Needed: the outer plate that holds a carbon propeller on its motor hub. The propeller's hub is 46 mm across and 12 mm thick, with four 4.2 mm holes on a 26 mm circle round its axis and a 10 mm centre bore. The motor's pilot fills the inner 8 mm of that bore and ends below the outer face.

On the upper rotors the thrust, up to 300 N, pulls the propeller away from the motor and into this plate. Torque peaks at 18 N m. The carbon mustn't be crushed under single screw heads, and nothing should stick up into the airflow. Propellers are changed in the field with one key. It sees rain and 4,000 rpm, so it has to be round and balanced. With eight rotors on each aircraft, that makes 800 a year.

A round disc spreads four screw heads over the carbon and balances itself, so the plate is turned and parted from 6061 bar, then drilled and countersunk in a jig.

At 43 mm it covers nearly the whole 46 mm hub. It is 4 mm thick. The countersink for an M4 head is 2.2 mm deep, which leaves 1.8 mm of metal under it and a flush top. The four holes are 4.5 mm on the propeller's 26 mm circle.

The thrust adds only 75 N to each screw. Torque goes through friction: at 2.5 kN a screw, a friction of 0.15 and the screws' radius of 13 mm, one face of the propeller holds about 19.5 N m. On the upper rotors the thrust takes up to 300 N off the face at the motor hub, which leaves 18.9 N m against 18. That is a thin margin for an assumed friction, so the screws must be of class 10.9 and tightened to 3.5 kN each, about 2.8 N m on the key. The face then holds 26.7 N m, and the plate presses on the carbon with about 11 MPa.

An 8 mm hole goes through the middle. The outer edge has a 1 mm chamfer, and the plate is painted against the weather.

The part in OpenSCAD (millimetres):

```openscad
// Clamp plate.

$fn = 96;
eps = 0.01;

CLEAR_4 = 4.5;  // ISO 273 medium

PROP_PCD = 26;
CLAMP_D = 43;
CLAMP_T = 4;
CLAMP_BORE = 8;

SINK_4 = 2.24 * 4;
CLAMP = [
    [CLAMP_BORE / 2, 0],
    [CLAMP_D / 2, 0],
    [CLAMP_D / 2, CLAMP_T - 1],
    [CLAMP_D / 2 - 1, CLAMP_T],
    [CLAMP_BORE / 2, CLAMP_T]
];

// A turned piece; profile is [radius, z].
module turned(profile) {
    rotate_extrude() polygon(profile);
}

// A through hole with a 90 degree countersink, its mouth at the top of the plate.
module countersunk_hole(d, sink_d, t) {
    translate([0, 0, -eps])
        cylinder(h = t + 2 * eps, d = d);
    translate([0, 0, t - sink_d / 2])
        cylinder(h = sink_d / 2 + eps, r1 = 0, r2 = sink_d / 2 + eps);
}

difference() {
    turned(CLAMP);
    for (k = [0:3])
        rotate([0, 0, 45 + 90 * k])
            translate([PROP_PCD / 2, 0, 0])
                countersunk_hole(CLEAR_4, SINK_4, CLAMP_T);
}
```
